- Joins the two links of a lift for a floating brush deck, so that both swing as one.
- Datum: the middle of the shaft's length.
- Links: 4 mm thick steel, from 88.7 to 92.7 mm on each side. Their holes are 9.94 mm round with two flats 8.34 apart, for a press fit. Both must point the same way.
- Bearings: polymer bushes with a bore of 8.16 mm, from 93 to 100 mm on each side, fixed in the frame. Their 10.08 mm bodies are pressed into 10 mm holes, which closes the bore to about 8.08 mm.
- Motion: swings about 13°, a few times an hour.
- Load: up to 400 N across the shaft at each link, when the deck catches on something.
- Splashed with water and detergent.
- 4,000 a year.

Bearing journals and a press fit ask for turned diameters, and the splashes for stainless steel. I turn the shaft from 10 mm bar in 303, which cuts well.

The middle stays 10 mm thick. From 92.7 mm outwards each end is an 8 mm journal, which runs with about 0.08 mm of play in the pressed bush and ends at 101 mm, 1 mm beyond it. At the step the journal sees 400 N × 3.8 mm / 50 mm³ = 30 MPa.

Two flats, 8.4 mm apart, are milled at each end from 88.7 mm outwards. They press into the links' holes with 0.06 mm of interference and clock the links to each other. The inner end of the flats forms a shoulder that sets each link's position. The journals are thinner than the flats' spacing, so the milling doesn't touch them.

The part in FreeCAD (millimetres):

```python
"""Link shaft. Its flats clock the two links to each other."""

import FreeCAD as App
import Part
from FreeCAD import Vector

LINK_T = 4
LINK_X = 88.7
PIN_D = 8
SHAFT_HALF = 101
SHAFT_D = 10
SHAFT_FLATS = 8.4
X = Vector(1, 0, 0)

# The pins are one rod through the whole shaft, chamfered at its ends
pin = Part.makeCylinder(PIN_D / 2, 2 * SHAFT_HALF, Vector(-SHAFT_HALF, 0, 0), X)
pin = pin.makeChamfer(0.6, [e for e in pin.Edges if isinstance(e.Curve, Part.Circle)])

body_half = LINK_X + LINK_T
body = Part.makeCylinder(SHAFT_D / 2, 2 * body_half, Vector(-body_half, 0, 0), X)
shaft = body.fuse(pin).removeSplitter()

# Flats for the links, above and below at each end
flats = [
    Part.makeBox(SHAFT_HALF - LINK_X, 2 * SHAFT_D, 2, Vector(x, -SHAFT_D, z))
    for x in (LINK_X, -SHAFT_HALF)
    for z in (SHAFT_FLATS / 2, -SHAFT_FLATS / 2 - 2)
]
shaft = shaft.cut(flats)

result = shaft
Part.show(result)
```
